Two of these hold a dressing table's mirror upright from behind. Work from the middle of the part's lower end, with z up.

The case's back and the mirror's rear lie in one plane, and the part lies flat on both. The back has M6 threads at z = 28 and 124, and the mirror at z = 211 and 411, all on one upright line. The bolts have heads 15 mm across and 2 mm high, and holes in the panels may be up to 1 mm out of place. The crown of the mirror is at z = 661, where someone may pull with 100 N, shared by the two parts.

A wall stands 25 mm behind the panels. Seen from the front, the part must stay hidden: up to 50 mm either side of its line, the mirror covers it as far as z = 580. The room is dry and heated. Yearly need: 10,000.

The worst section is at the bolt hole at z = 124. The pull acts 661 - 124 = 537 mm above it, so each rail sees 50 N x 537 mm = 26.9 Nm. I choose a strip of acacia 50 mm wide and 12 mm thick, with its grain upright. Less an 8 mm hole, its section modulus is 42 x 12² / 6 = 1,008 mm³, and the stress is 27 N/mm². At 8 mm thick it would be 60 N/mm², which is too near what a hardwood bears.

With the bolt heads, the rail stands 14 mm off the panels and clears the wall by 11 mm. It is 440 mm long, which leaves 24 and 25 mm of wood beyond the end holes.

The holes are 8 mm for M6 bolts. That gives 1 mm of play all round for the panels' scatter, and the wide heads still cover it. The strip is sawn from planed stock, drilled in a jig and painted.

CAD program (CadQuery, mm):

```python
"""Mirror rail."""

import cadquery as cq

HEIGHT = 760
BOARD = 15
OPENING_H = 146
TOP_Z = HEIGHT - BOARD
FLOOR_Z = TOP_Z - OPENING_H
BOLT_CLEAR = 8
RAIL_W = 50
RAIL_T = 12
RAIL_L = 440
RAIL_BACK_Z, RAIL_MIRROR_Z = (28, 124), (50, 250)  # bolts, up the back and up the mirror

RAIL_BOLTS = [(0, z) for z in RAIL_BACK_Z] + [(0, HEIGHT - FLOOR_Z + z) for z in RAIL_MIRROR_Z]

rail = (
    cq.Workplane("XY")
    .box(RAIL_W, RAIL_T, RAIL_L, centered=(True, False, False))
    .copyWorkplane(cq.Workplane("XZ"))
    .pushPoints(RAIL_BOLTS)
    .hole(BOLT_CLEAR)
)

result = rail
```
